This part carries one motor of a small classroom quadcopter, out from the corner of its main circuit board. We need 8,000 a year, all alike.

- Datum: the inner root screw, with x toward the motor. The root lies on the board over three M3 posts at (0, 0), (6.36, 6.36) and (6.36, -6.36) mm.
- Motor axis at x = 91.5 mm. Its flat base is 27 mm across, with four M3 threads on a cross: two 16 mm apart on the line at +45 degrees to x, two 19 mm apart on the line at -45 degrees. The shaft and its 7 mm clip end just above the base's underside.
- The motor's lead, 6.4 mm wide, leaves toward the root and is tied down along the top.
- Thrust 7 N upward, with less than 1.5 mm of sag. A crash may put 100 N on the motor.
- It must not conduct, and its edges must not chafe the lead.
- Dry use, indoors and out. It is a spare that pupils replace, so keep it cheap.

The arm is a flat cantilever that must insulate, so I rout it from 4 mm glass-epoxy plate with the warp along its length, then tumble the edges. Carbon would conduct and cost more.

It is 27 mm wide at the root, 12.6 at the waist and 33 across the motor pad. Bending peaks across the two outer root screws, where 19.3 mm of material is left: 100 N x 85 mm / 51.5 mm³ = 165 MPa, against about 400. Even at its waist width all along it would sag only 0.97 mm under 7 N, at 22 GPa. In 3.2 mm plate the stiffness would halve and the knock would give 258 MPa.

The waist is wider than the lead, so a tie pulls the lead flat on top. The root holes are 3.2 mm, with 3 mm of plate to the edge. The motor holes are 3.4 mm, round an 8 mm opening under the shaft. With the lead toward the root, the uneven cross fits from one face only. The outline has no other handedness, so one part serves all corners.

CAD program (build123d, mm):

```python
"""Arm."""

import math
from build123d import *

M3_CLEAR = 3.2
M3_WIDE = 3.4
ARM_T = 4
ROOT_PITCH = 9
ARM_L, ARM_PAD_D, ARM_EDGE = 91.5, 33, 4.6
ARM_SHOULDER = 13.8  # half width at the root
ARM_WAIST = (47, 6.3)  # along, half width
ARM_NECK = (82, 12.6)  # where the flank runs into the pad
ARM_TIP_R, ARM_CORNER_R, ARM_NECK_R = 4, 2, 6
SHAFT_OPENING = 8
MOTOR_CROSS = (16, 19)  # the usual M3 cross of 22 mm stators
ROOT_STEP = ROOT_PITCH / math.sqrt(2)
ROOT_HOLES = [(0, 0), (ROOT_STEP, ROOT_STEP), (ROOT_STEP, -ROOT_STEP)]
MOTOR_HOLES = [(MOTOR_CROSS[k % 2] / 2 * math.cos(math.radians(45 + 90 * k)), MOTOR_CROSS[k % 2] / 2 * math.sin(math.radians(45 + 90 * k))) for k in range(4)]
ON_FLOOR = (Align.CENTER, Align.CENTER, Align.MIN)


def arm_outline():
    tip = -ARM_EDGE * math.sqrt(2)
    with BuildSketch(mode=Mode.PRIVATE) as plan:
        with BuildLine():
            Polyline((tip + ARM_SHOULDER, -ARM_SHOULDER), (tip, 0), (tip + ARM_SHOULDER, ARM_SHOULDER))
            for side in (1, -1):
                ThreePointArc((tip + ARM_SHOULDER, side * ARM_SHOULDER), (ARM_WAIST[0], side * ARM_WAIST[1]), (ARM_NECK[0], side * ARM_NECK[1]))
            Line((ARM_NECK[0], -ARM_NECK[1]), ARM_NECK)
        make_face()
        with Locations((ARM_L, 0)):
            Circle(ARM_PAD_D / 2)
        fillet(plan.vertices().filter_by(lambda v: v.X > ARM_WAIST[0] and abs(v.Y) > 1), ARM_NECK_R)
        fillet(plan.vertices().filter_by(lambda v: abs(abs(v.Y) - ARM_SHOULDER) < 0.01 and v.X < ARM_WAIST[0]), ARM_CORNER_R)
        fillet(plan.vertices().sort_by(Axis.X)[0], ARM_TIP_R)
    return plan.sketch


with BuildPart() as arm:
    extrude(arm_outline(), ARM_T, dir=(0, 0, 1))
    with Locations(*ROOT_HOLES):
        Cylinder(M3_CLEAR / 2, ARM_T, align=ON_FLOOR, mode=Mode.SUBTRACT)
    with Locations((ARM_L, 0)):
        with Locations(*MOTOR_HOLES):
            Cylinder(M3_WIDE / 2, ARM_T, align=ON_FLOOR, mode=Mode.SUBTRACT)
        Cylinder(SHAFT_OPENING / 2, ARM_T, align=ON_FLOOR, mode=Mode.SUBTRACT)

result = arm.part
```
